The electronics box of a spraying drone is hosed down daily, and this part seals its lid. The box mouth measures 150 x 70 mm outside with 8 mm corners, and its rim is 2.5 mm wide. Four screw posts, about 7 mm across at the top, stand inside at 66 mm and 26 mm from the centre lines. They rise 1.6 mm above the rim, and the flat lid comes to rest on them. The lid is a 2 mm plate of PA6-GF30, with three ribs 3 mm high along one half only. The seal meets water, dust and diluted crop chemicals, and must survive the lid being opened for service. 4,000 are needed a year.

The posts fix the closed gap beside them at 1.6 mm, so the thickness sets the squeeze there. A 3 mm sheet is pressed by 1.4 mm, nearly half, however hard the screws are driven. Soft closed-cell EPDM bears that and stands water and weather, and a flat ring can be cut from sheet with a steel-rule die, which costs far less than a mould.

The outside follows the box, 150 x 70 mm with 8 mm corners. The band is 3.5 mm wide, 1 mm more than the rim, and the excess lies inside. If the ring is laid 1 mm off, it still covers the whole rim on one side and 1.5 mm of it on the other. Its inner edge stays 2 mm clear of the posts. If it were caught on top of one, the lid would no longer seat. The screws pass inside the ring, so it needs no holes.

A 2 mm ring of solid EPDM doesn't seal the long sides. Squeezed by 0.4 mm, a fifth, solid EPDM of 50 Shore A pushes back with about 0.5 MPa, or 1.25 N per mm of rim. The screws are 132 mm apart, and between them the plain half of the lid (35 x 2 mm, E about 5,000 MPa) rises by the whole 0.4 mm under only 0.012 N/mm, and the ribbed half under 0.05 N/mm. The ring is therefore 3 mm soft closed-cell EPDM, which pushes back with about 0.1 MPa when pressed to 1.6 mm, or 0.25 N/mm. That is still too much for the plain half of the lid, which rises by the whole 1.4 mm under 0.04 N/mm. So the lid's designer is asked for a rib 2 mm thick and 12 mm high on its outside along each long edge; without these ribs the long sides don't seal. With them the lid rises by about 0.2 mm, and the ring stays squeezed by two fifths. The leads of the two pumps and of the level sensor leave through the lid and cross the ribs, so the wiring's designer is asked to make each 10 mm longer, to arch over them.

CAD program (CadQuery, mm):

```python
"""Lid gasket."""

import cadquery as cq

BOX_SIZE = (150, 70, 36)

LID_GASKET_T = 3  # soft closed-cell EPDM, which the lid presses to 1.6 beside the posts

length, width, _ = BOX_SIZE
opening = (
    cq.Workplane("XY")
    .rect(length - 7, width - 7)
    .extrude(LID_GASKET_T)
    .edges("|Z")
    .fillet(4.5)
)
gasket = (
    cq.Workplane("XY")
    .rect(length, width)
    .extrude(LID_GASKET_T)
    .edges("|Z")
    .fillet(8)
    .cut(opening)
)

result = gasket
```
